Two 4 x 11 x 4 mm shielded ball bearings on an M4 screw form a small wheel for a rubber track, and this part keeps them apart. It may touch only their inner rings, which are 5.8 mm in outside diameter; the shields next to them are sunk 0.3 mm. The track's teeth, 2.5 mm wide, pass between the bearings and reach to 3.3 mm from the screw's axis, the stack is clamped with 1 kN, and 16,000 parts are needed a year for dusty indoor floors.

The teeth set both main sizes. A length of 3.2 mm gives a 2.5 mm tooth 0.35 mm on each side. An outside diameter of 6 mm keeps the part 0.3 mm inside the tooth tips.

A 0.1 mm outer chamfer brings each end face down to 5.8 mm, the inner ring's own diameter. The bore is 4.1 mm, an easy slip over the M4 screw, with 0.3 mm chamfers that help it on.

That leaves a ring of 4.7 to 5.8 mm to carry the clamp: 1,000 / 9.1 = 110 MPa. A plastic spacer would creep under this, so it is metal. Stainless 303 cuts freely and doesn't rust.

It is turned, drilled and parted from bar, then faced to length. Square ends matter, because a tilted spacer would tilt both bearings.

The model, in CadQuery:

```python
"""Bearing spacer."""

import cadquery as cq

SPACER_L = 3.2
SPACER_D, SPACER_BORE, SPACER_CHAMFER, LEAD_IN = 6, 4.1, 0.1, 0.3

result = (
    cq.Workplane("XY")
    .circle(SPACER_D / 2)
    .extrude(SPACER_L)
    .edges("%CIRCLE")
    .chamfer(SPACER_CHAMFER)
    .faces(">Z")
    .workplane()
    .hole(SPACER_BORE)
    .edges(cq.selectors.RadiusNthSelector(0))
    .chamfer(LEAD_IN)
)
```
